A workshop cart has a wired handset on a 4 m lead, 8 mm thick, and this part stores the slack in four turns of about 260 mm diameter. It hangs from the flat underside of the cart's edge channel, with its back 64 mm inside the outer face of the edge; nothing may stand out beyond that face. The operator hangs up and takes off the coil with one hand, and may tug at it with 100 N. The lead must not chafe or jump off while the cart moves. 40 a year.

The coil is light, so the shape matters more than strength. I fold a strip 40 mm wide into a J: a back 60 mm high, a floor, and a lip 25 mm high on the outer side.

Four turns side by side take about 40 mm, and the trough is 57 mm wide inside. Outside it measures 63 mm, which keeps it within the edge. Between the lip and the channel above remain 35 mm, enough to slip the coil in by hand, while the lip keeps it there when the cart jolts.

The sheet is 3 mm S235. A tug of 100 N at the lip, 60 mm from the back, bends it at 102 MPa. The bends have a 3 mm inside radius. The coil hangs over the strip's two cut edges, which would chafe the lead if they were left square. So both long edges and the lip's top edge, over which hand and lead pass, are rounded to at least 1 mm on both faces. Only the top edge of the back stays square, for its weld. Chafing on the rounded edges is still to be tested.

Laser cutting, rounding of those edges and two bends make it. The top of its back is welded to the channel and painted with it.

The model, in OpenSCAD:

```openscad
// Lead hook. Origin: its back, level with its floor.

$fn = 96;

PENDANT_BODY = [220, 56, 66];
CRADLE_T = 3;
HOOK_L = 40;
HOOK_H = 60;
HOOK_LIP = 25;
HOOK_EDGE = 1;  // least radius, on both faces, of the edges that hand and lead pass over

CRADLE_W = PENDANT_BODY[1] + 2 * CRADLE_T + 1;

near = CRADLE_T / 2;
far = CRADLE_W - CRADLE_T / 2;
bend_r = CRADLE_T * 1.5;  // of the sheet's middle line
eps = 0.01;

// Section across the sheet, its long edges rounded.
module sheet_section() {
    offset(r = HOOK_EDGE)
        square([HOOK_L - 2 * HOOK_EDGE, CRADLE_T - 2 * HOOK_EDGE], center = true);
}

// Quarter bend about an axis along x, from the angle start in the YZ plane.
module bend(y, start) {
    translate([0, y, CRADLE_T])
        rotate([90, 0, 90])
            rotate(start)
                rotate_extrude(angle = 90)
                    translate([bend_r, 0])
                        rotate(90)
                            sheet_section();
}

module back() {
    // the back's top stays square for its weld
    translate([0, near, CRADLE_T - eps])
        linear_extrude(HOOK_H - CRADLE_T + eps)
            sheet_section();
}

module floor_sheet() {
    translate([0, near + bend_r - eps, -near])
        rotate([-90, 0, 0])
            linear_extrude(far - near - 2 * bend_r + 2 * eps)
                sheet_section();
}

module lip() {
    hull() {
        translate([0, far, CRADLE_T - eps])
            linear_extrude(HOOK_LIP - HOOK_EDGE - CRADLE_T + eps)
                sheet_section();
        for (x = [-1, 1], y = [-1, 1])
            translate([
                x * (HOOK_L / 2 - HOOK_EDGE),
                far + y * (CRADLE_T / 2 - HOOK_EDGE),
                HOOK_LIP - HOOK_EDGE
            ])
                sphere(HOOK_EDGE);
    }
}

module hook() {
    union() {
        back();
        bend(near + bend_r, 180);
        floor_sheet();
        bend(far - bend_r, 270);
        lip();
    }
}

hook();
```
